Four arrows that show a router's axis directions are cut through the front wall of its dark head cover, and this part closes them from behind, so that dust stays out and the arrows stand out in a second colour. The arrows form a cross 116 mm wide and high; from its centre, the wall's 4.2 mm rivet holes lie 82 mm to each side, 70 mm above and 118 mm below. The cover is 237 mm wide inside, nothing moves within 60 mm of the wall, and 40 machines a year need one each.

Only colour and a closed surface are asked for, so this is a flat plate of 1.5 mm DC01, painted yellow before it is riveted in. That gives a crisp two-colour sign without masking or stickers that dust would wear off.

The rivet holes set the size. With 12 to 13 mm from hole to edge, the plate comes to 190 x 212 mm, and laps the arrows by at least 24 mm all round. It fits inside the cover with more than 20 mm at each side.

The 4.2 mm holes leave room for paint round a 4 mm rivet. The corners have a 6 mm radius, and the piece is small enough to be tumbled, which takes off the laser's burr.

CAD program (CadQuery, mm):

```python
"""Backing plate. It lies on the wall with z = 0, y points up, and the origin is its own centre, 24 mm below that of the arrows' cross."""

import cadquery as cq

SKIN = 1.5
RIVET_HOLE = 4.2
BACKING = (190, 212)
BACKING_RIVETS = (164, 188)

result = (
    cq.Workplane("XY")
    .box(*BACKING, SKIN, centered=(True, True, False))
    .edges("|Z")
    .fillet(6)
    .faces(">Z")
    .workplane(origin=(0, 0, 0))
    .rarray(*BACKING_RIVETS, 2, 2)
    .hole(RIVET_HOLE)
)
```
